In a robot car's gearbox this gear turns the drive through a right angle and steps it down twice, at up to 2,900 rpm and 7 mN m, in grease. It spins on a fixed 2 mm pin; with z = 0 where the motor's axis crosses the pin's, an acetal pinion of 8 teeth, module 0.5 and 5.25 mm outside diameter lies between 6.65 and 11.45 mm from the pin and must drive it at 3.75 to 1. An acetal wheel of 36 teeth (profile shift -0.4), 11.15 mm away between z = -1.1 and 0.7, is to be driven at 4 to 1; a thrust face lies at z = -7.35, the next gear's hub begins at z = 1.2, and a 4.5 mm boss stands 11.15 mm from the pin below z = -1.2. The maker needs 10,000 a year and trims nothing by hand.

The ratios call for 30 crown teeth and a 9-tooth pinion, moulded as one piece in nylon, which pairs well with both acetal neighbours.

The crown teeth have sloping flanks, so the motor pinion pushes the gear away from itself, toward the thrust face. A hub from the disc down to z = -7.3 takes that push, and keeps the gear from backing out of mesh. It also lengthens the bore to 8.4 mm. With 0.1 mm of play on the pin, the teeth at 8.4 mm radius can tip by only 0.1 mm. Without the hub it would be 0.16 mm, out of a tooth overlap of less than 0.9 mm.

The disc is 1.2 mm thick and 8.6 mm in radius, which clears the neighbouring boss by about 0.3 mm. The small pinion is shifted outward by 0.4 module for stronger roots. The back of the disc touches nothing, so the gate can leave its stub there.

CAD program (build123d, mm):

```python
"""Crown gear. The mesh pushes it onto the thrust face at z = -7.35, where its contact ratio is still over 1.1; the long hub keeps it from tipping."""

from math import acos, cos, degrees, pi, radians, sin, tan
from build123d import *

FINE_DRAFT = 0.6
BOX_HALF_W = 9.4
PIN_D = 2
PIN_BOSS_D = 4.6
PIN_RUN = PIN_D + 0.1
LEAD_IN = 0.3
MODULE, PRESSURE_ANGLE, BACKLASH = 0.5, 20, 0.08
STUB_ADDENDUM, DEDENDUM, ROOT_RISE = 0.85, 1.3, 0.08
CROWN_TEETH = 30
SMALL_TEETH = 9
SMALL_SHIFT = 0.4
CROWN_HUB_Z, CROWN_BACK_Z, CROWN_ROOT_Z, CROWN_TIP_Z, CROWN_END_Z = -7.3, -4, -2.8, -1.75, 1.1
CROWN_R, CROWN_TOOTH_R, CROWN_TOOTH_W = 8.6, (7.3, 8.4), (1.1, 0.36)
BASE = (Align.CENTER, Align.CENTER, Align.MIN)
HANG = (Align.CENTER, Align.CENTER, Align.MAX)


def polar(radius, angle):
    return radius * cos(radians(angle)), radius * sin(radians(angle))


def gear_outline(teeth, shift, first_tooth=0, dedendum=DEDENDUM):
    """Involute teeth with round roots, stubbed on the smallest pinions; each flank is an arc through three points of the involute."""
    angle = radians(PRESSURE_ANGLE)
    pitch_r = MODULE * teeth / 2
    addendum = 1 if teeth > SMALL_TEETH else STUB_ADDENDUM
    base_r, tip_r, root_r = pitch_r * cos(angle), pitch_r + MODULE * (shift + addendum), pitch_r + MODULE * (shift - dedendum) + ROOT_RISE
    thickness = MODULE * (pi / 2 + 2 * shift * tan(angle)) - BACKLASH

    def half_angle(radius):
        roll = acos(min(base_r / radius, 1))
        return degrees(thickness / (2 * pitch_r) + tan(angle) - angle - tan(roll) + roll)

    start_r = max(base_r, root_r)
    flank = (start_r, start_r + 0.45 * (tip_r - start_r), tip_r)
    with BuildSketch() as outline:
        with BuildLine():
            for k in range(teeth):
                middle = first_tooth + 360 * k / teeth
                for side in (-1, 1):
                    ThreePointArc(*(polar(r, middle + side * half_angle(r)) for r in flank))
                    if start_r > root_r:
                        Line(*(polar(r, middle + side * half_angle(r)) for r in (root_r, start_r)))
                Line(*(polar(tip_r, middle + side * half_angle(tip_r)) for side in (-1, 1)))
                ThreePointArc(polar(root_r, middle + half_angle(root_r)), polar(root_r - ROOT_RISE, middle + 180 / teeth),
                              polar(root_r, middle + 360 / teeth - half_angle(root_r)))
        make_face()
    return outline.sketch


def teeth_from(z, teeth, shift, first_tooth=0):
    return Plane.XY.offset(z) * gear_outline(teeth, shift, first_tooth)


def gear_bore(diameter, top):
    """A through bore with a lead-in at the end that goes onto the pin first."""
    with BuildPart() as bore:
        with Locations((0, 0, top)):
            Cylinder(diameter / 2, 2 * BOX_HALF_W, align=HANG)
            Cone(diameter / 2, diameter / 2 + LEAD_IN, LEAD_IN, align=HANG)
    return bore.part


root_w, tip_w = CROWN_TOOTH_W
with BuildPart(mode=Mode.PRIVATE) as tooth:
    with BuildSketch(Plane.YZ.offset(CROWN_TOOTH_R[0])):
        Polygon((-root_w / 2, CROWN_ROOT_Z), (root_w / 2, CROWN_ROOT_Z), (tip_w / 2, CROWN_TIP_Z), (-tip_w / 2, CROWN_TIP_Z), align=None)
    extrude(amount=CROWN_TOOTH_R[1] - CROWN_TOOTH_R[0])
with BuildPart() as gear:
    with Locations((0, 0, CROWN_BACK_Z)):
        Cylinder(CROWN_R, CROWN_ROOT_Z - CROWN_BACK_Z, align=BASE)
    with BuildSketch(Plane.XY.offset(CROWN_BACK_Z)):
        Circle(PIN_BOSS_D / 2)
    extrude(amount=CROWN_HUB_Z - CROWN_BACK_Z, taper=FINE_DRAFT)
    with PolarLocations(0, CROWN_TEETH, start_angle=180 / CROWN_TEETH):
        add(tooth.part)
    extrude(teeth_from(CROWN_ROOT_Z, SMALL_TEETH, SMALL_SHIFT), amount=CROWN_END_Z - CROWN_ROOT_Z, dir=(0, 0, 1))
    add(gear_bore(PIN_RUN, CROWN_END_Z), mode=Mode.SUBTRACT)

result = gear.part
```
